- Throttles R134a from about 12 bar to 1.6 bar, passing about 3.3 kg/h, between a drier and an evaporator.
- Datum: the drier's lower end, bore 2.1, facing down; x right as seen from the front, y back, z up.
- Evaporator: a bush of 2.1 bore at x 212, y -238, z -27, entered from behind. The end must pass 12 mm inside.
- Suction tube, 6.35 diameter, to be warmed by this part: at x 14 it rises at y -50 to z 195, runs forward to y -120, falls to z -27 and goes on forward to y -164.
- Free space for surplus length: x 30 to 110, y -55 to 1, between the floor at z -78 and a fan at z 37. A sheet wall at y 1 can hold a tie.
- Tested at 25 bar; one a unit, 300 units a year.

Flow through a capillary is set by bore and length together. With a 0.7 mm bore I estimate about 3.05 m for 3.3 kg/h; the flow is to be tested on the first unit, and the length trimmed.

The route itself uses less than a metre. The other 2.1 m go into a coil of 13.5 turns on a 50 mm mean diameter, at 2.5 mm pitch, which stands against the sheet wall in the free space.

From the coil the tube climbs to the suction tube and follows it for about 390 mm, close enough to be soldered along it. The warm liquid heats the returning vapour and dries it.

The tube is copper, 2 mm outside with a 0.65 mm wall, so it keeps its bore in bends of 10 mm radius. Beside the suction tube the bends are 20 mm. The end reaches 16 mm into the drier, well past the joint, so braze can't run into the bore.

The model, in build123d:

```python
"""Capillary, drawn where it lies in the product: the drier's lower end is at (-14, 520, 100); x right, y back, z up."""

from build123d import *

PLATE_Z = 82
SKIN = 1
SPREADER_T = 8
SPREADER_Z = PLATE_Z - SKIN - SPREADER_T
LINE_D = 6.35
TUBE_R = 20
SOCKET = 8
RUNS = 10
RUN_PITCH = 44
FEED_X, FEED_Y, CROSS_Y = (RUNS - 1) * RUN_PITCH / 2, 282, 305  # where the capillary feeds the evaporator, and crosses to it
CAPILLARY_D = 2
CAPILLARY_WALL = 0.65
CAPILLARY_R = 10
LOOP_X = 60
LOOP_Z = 70
LOOP_R = 25
LOOP_PITCH = 2.5
LOOPS = 13.5
DRIER_X = -14
DRIER_Z = 190
DRIER_L = 90
ACCUMULATOR_X = -168
ACCUMULATOR_Y = 336
ACCUMULATOR_L = 130
SUCTION_X = 0
RISER_Y = 400
SUCTION_Z = 295
STAND_Y = 521
POT_Y = 470
STUB_Z = 185
SUCTION = [(ACCUMULATOR_X + ACCUMULATOR_L - SOCKET, ACCUMULATOR_Y, SPREADER_Z),
           *[(SUCTION_X, y, z) for y, z in ((ACCUMULATOR_Y, SPREADER_Z), (RISER_Y, SPREADER_Z), (RISER_Y, SUCTION_Z), (POT_Y, SUCTION_Z), (POT_Y, STUB_Z - SOCKET))]]
DRIER_Y, LOOP_TOP = STAND_Y - CAPILLARY_D / 2, LOOP_Z + LOOPS * LOOP_PITCH
CAPILLARY_IN = [(DRIER_X, DRIER_Y, DRIER_Z - DRIER_L + 2 * SOCKET), (DRIER_X, DRIER_Y, LOOP_Z), (LOOP_X, DRIER_Y, LOOP_Z)]
BESIDE_X, CLIMB_X, MEET_Z = SUCTION_X + (LINE_D + CAPILLARY_D) / 2, SUCTION_X + 3 * CAPILLARY_R, STUB_Z + 15
CAPILLARY_OUT = [*[(x, POT_Y, z) for x, z in ((LOOP_X, LOOP_TOP), (CLIMB_X, LOOP_TOP), (CLIMB_X, MEET_Z), (BESIDE_X, MEET_Z))],
                 *[(BESIDE_X, y, z) for _, y, z in SUCTION[4:1:-1]],  # soldered along the suction tube, it warms and dries the vapour in it
                 *[(x, y, SPREADER_Z) for x, y in ((BESIDE_X, CROSS_Y), (FEED_X, CROSS_Y), (FEED_X, FEED_Y - SOCKET - 4))]]
CAPILLARY_OUT_R = [CAPILLARY_R] * 3 + [TUBE_R] * 3 + [CAPILLARY_R] * 2


def tube(path, d, wall=0):
    with BuildPart() as part:
        with BuildSketch(Plane(path @ 0, z_dir=path % 0)):
            Circle(d / 2)
            if wall:
                Circle(d / 2 - wall, mode=Mode.SUBTRACT)
        sweep(path=path)
    return part.part


coil = Pos(LOOP_X, DRIER_Y - LOOP_R, LOOP_Z) * Rot(0, 0, 90) * Helix(LOOP_PITCH, LOOP_TOP - LOOP_Z, LOOP_R, lefthand=True)
with BuildLine() as line:
    FilletPolyline(CAPILLARY_IN, radius=CAPILLARY_R)
    add(coil)
    FilletPolyline(CAPILLARY_OUT, radius=CAPILLARY_OUT_R)

result = tube(line.wire(), CAPILLARY_D, CAPILLARY_WALL)
```
